An operator holds this part to lead a robot by hand. It joins the last joint to the tool plate. Distances run from the joint's seam toward the tool, angles anticlockwise from the M8 socket, seen from the joint.

- Joint band: 73 mm across; socket 60 mm across and 12 mm deep. Three M5 screws point inward 6.5 mm inside the seam, at 104° and every 120°. Three 3 mm pin holes lie in its floor on a 54 mm circle, at 14°, 144° and 254°.
- Tool plate: a neck 57.92 mm across ends at 18 mm. On a 50 mm circle, four M4 screws enter 7 mm, at 22.5° and every 90°; three 3 mm pins stand 4 mm out, at 67.5°, 157.5° and 247.5°, each within a zone 0.02 mm across.
- A light ring begins at 19.5 mm, with an O-ring of 67 mm bore.
- A socket (M8 x 1) and a push button (M12 x 0.75), both with 12 mm tails, sit opposite each other at 10.5 mm. Their leads need slack inside.
- Load: 90 N m peak, tilt or twist.
- IP54; flange sealant fills both screwed joints and closes their screw holes. 400 a year.

Two electrical parts with 12 mm tails have to screw into the side, and that sets the wall. With 73 mm outside and a 42 mm bore it is 15.5 mm thick; after spot facing, 14.5 mm of thread depth remains. The bore holds the leads' slack.

I turn it from 6061-T6 tube, so both centring diameters come off a lathe, then mill and drill the rest.

The spigot is 59.92 mm across and 11.5 mm long. Three 3 mm pins in its end carry the twist: 90 / (3 × 0.027) = 1.1 kN each. The radial screws only hold it in.

At the tool end a 58 mm recess centres the plate's neck. Its three pin holes are reamed 3.05 mm for the pins to slide in: pins and holes each have a zone 0.02 mm across, which takes 0.04 mm of play, and an m6 pin of 3.008 mm has 0.042 mm. In holes of 3.02 mm it would have only 0.012 mm, and some plates wouldn't go on. A collar 0.9 mm high keeps the O-ring in place.

An oval recess 4.5 mm deep in one side gives the fingers a hold.

The model, in FreeCAD:

```python
"""Tool body. The joint's seam lies at z = -17.5, and the tool lies toward -z. Angles run from +x, the M8 socket's side."""

import math
import FreeCAD as App
import Part
from FreeCAD import Vector

LEAD = 0.5  # lead-in chamfer
EDGE = 0.3  # broken edge
SPIGOT_PLAY = 0.08  # off a spigot
PIN_PLAY = 0.05  # on a reamed hole that comes off its dowel: the position zones of both take 0.04, and an m6 dowel is up to 0.008 oversize
PIN_BED = 0.1  # on a hole in which a pin is bedded in glue
AIR = 0.5  # least gap between a turning and a standing face
DOWEL_ROOM = 0.8  # under a dowel's end
PITCH = {4: 0.7}
SEAM_PIN_L, SEAM_PIN_OUT = 16, 4  # dowels in a spigot's end: they carry the torque from the band into the next link
BAND_D = 73
BAND_END = 17.5  # seam to the next link, from the ring's middle
RADIAL_N = 3
RADIAL_SCREW = (5, 8)
RADIAL_Z = -11
SPIGOT_D = 60
SPIGOT_BORE = 48
SPIGOT_L = 11.5
SEAM_PIN = 3
SEAM_PIN_ANGLES = (40, 150, 270)  # uneven, so that a link goes on one way only
TOOL_MARK = (-44, -24.5, 10, 1, 0.4)  # an engraved zero mark: angle, z, length, width, depth
TOOL_BODY_Z = -37
TOOL_FACE_Z = -53
TOOL_RADIAL_START = 104
TOOL_SIDE_Z, TOOL_SPOT_R = -28, 35.5
OVAL_L, OVAL_W, OVAL_FLOOR, OVAL_Z = 33, 13, 32, -27
PORT_THREAD = (8, 1)
PORT_SPOT = 10.5
BUTTON_THREAD = (12, 0.75)
BUTTON_SPOT = 14.5
ISO_PCD = 50
TOOL_BORE, NECK_D, NECK_IN = 42, 58, 1.5
LIGHT_SEAL, LIGHT_COLLAR = 67, 0.9  # bore of the ring's upper O-ring, and height of the body's collar inside it
PLATE_SCREW, PLATE_SCREW_ANGLE, PLATE_SINK = (4, 20), 22.5, 4.5
PLATE_DOWEL, PLATE_DOWEL_ANGLES = (3, 8), (67.5, 157.5, 247.5)
UP, DOWN = Vector(0, 0, 1), Vector(0, 0, -1)


def polar(r, angle, z=0):
    return Vector(r * math.cos(math.radians(angle)), r * math.sin(math.radians(angle)), z)


def around(n, start=0):
    return [start + 360 * k / n for k in range(n)]


def corners(profile):
    """A half section's points (r, z). A third number chamfers that corner."""
    points = []
    for before, p, after in zip(profile[-1:] + profile[:-1], profile, profile[1:] + profile[:1]):
        if len(p) == 2:
            points.append(p)
            continue
        for q in (before, after):
            share = p[2] / math.dist(p[:2], q[:2])
            points.append((p[0] + (q[0] - p[0]) * share, p[1] + (q[1] - p[1]) * share))
    return points


def turned(points):
    """The solid of a half section, revolved about Z."""
    outline = [Vector(r, 0, z) for r, z in points]
    return Part.Face(Part.makePolygon(outline + outline[:1])).revolve(Vector(0, 0, 0), UP, 360)


def hole(at, way, steps, blind=True):
    """A stepped hole from its mouth inward. Each step has a diameter and the depth of its end."""
    points, top = [(0, 0)], 0
    for d, depth in steps:
        points += [(d / 2, top), (d / 2, depth)]
        top = depth
    points.append((0, top + (0.3 * d if blind else 0)))
    shape = turned(points)
    shape.Placement = App.Placement(at, App.Rotation(UP, way))
    return shape


def tapped(at, way, m, engaged):
    """A blind thread that runs 1.8 pitches past the screw, in a hole 1.8 pitches deeper."""
    p = PITCH[m]
    return hole(at, way, [(m, engaged + 1.8 * p), (m - p, engaged + 3.6 * p)])


def slot(at, along, way, length, width, depth):
    side = way.cross(along) * (width / 2)
    end = along * ((length - width) / 2)
    tip = along * (length / 2)
    edges = [
        Part.LineSegment(at - end - side, at + end - side),
        Part.Arc(at + end - side, at + tip, at + end + side),
        Part.LineSegment(at + end + side, at - end + side),
        Part.Arc(at - end + side, at - tip, at - end - side),
    ]
    return Part.Face(Part.Wire([e.toShape() for e in edges])).extrude(way * depth)


NECK_TOP = TOOL_BODY_Z + NECK_IN

r, spigot, seam, tip = BAND_D / 2, (SPIGOT_D - SPIGOT_PLAY) / 2, -BAND_END, SPIGOT_L - BAND_END
collar, collar_z = LIGHT_SEAL / 2, TOOL_BODY_Z - LIGHT_COLLAR
body = turned(corners([
    (TOOL_BORE / 2, NECK_TOP), (NECK_D / 2, NECK_TOP), (NECK_D / 2, collar_z, EDGE), (collar, collar_z, EDGE), (collar, TOOL_BODY_Z),
    (r, TOOL_BODY_Z, EDGE), (r, seam, LEAD), (spigot, seam), (spigot, tip, LEAD), (TOOL_BORE / 2, tip, LEAD)]))

oval = slot(Vector(0, -OVAL_FLOOR, OVAL_Z), Vector(1, 0, 0), Vector(0, -1, 0), OVAL_L, OVAL_W, OVAL_W)
angle, z, length, width, deep = TOOL_MARK
mark = slot(polar(r - deep, angle, z), UP, polar(1, angle), length, width, 2 * deep)

# In the two ends
engaged = TOOL_FACE_Z + PLATE_SINK + PLATE_SCREW[1] - NECK_TOP
plate = [tapped(polar(ISO_PCD / 2, a, NECK_TOP), UP, PLATE_SCREW[0], engaged) for a in around(4, PLATE_SCREW_ANGLE)]
# The dowels are pressed into the plate, and slide into the body.
dowels = [hole(polar(ISO_PCD / 2, a, NECK_TOP), UP, [(PLATE_DOWEL[0] + PIN_PLAY, PLATE_DOWEL[1] / 2 + DOWEL_ROOM)])
          for a in PLATE_DOWEL_ANGLES]
pins = [hole(polar((SPIGOT_D + SPIGOT_BORE) / 4, TOOL_RADIAL_START + a, tip), DOWN,
             [(SEAM_PIN + PIN_BED, SEAM_PIN_L - SEAM_PIN_OUT + DOWEL_ROOM)])
        for a in SEAM_PIN_ANGLES]

# For port and button
wall = (BAND_D - TOOL_BORE) / 2 + 1
sides = [hole(polar(r, a, TOOL_SIDE_Z), polar(-1, a), [(spot, r - TOOL_SPOT_R), (thread[0], wall)], blind=False)
         for a, thread, spot in ((0, PORT_THREAD, PORT_SPOT), (180, BUTTON_THREAD, BUTTON_SPOT))]

# For the band's screws
band = [hole(polar(SPIGOT_D / 2, a, RADIAL_Z), polar(-1, a), [(RADIAL_SCREW[0], (SPIGOT_D - TOOL_BORE) / 2 + AIR)], blind=False)
        for a in around(RADIAL_N, TOOL_RADIAL_START)]

result = body.cut([oval, mark] + plate + dowels + pins + sides + band).removeSplitter()
Part.show(result)
```
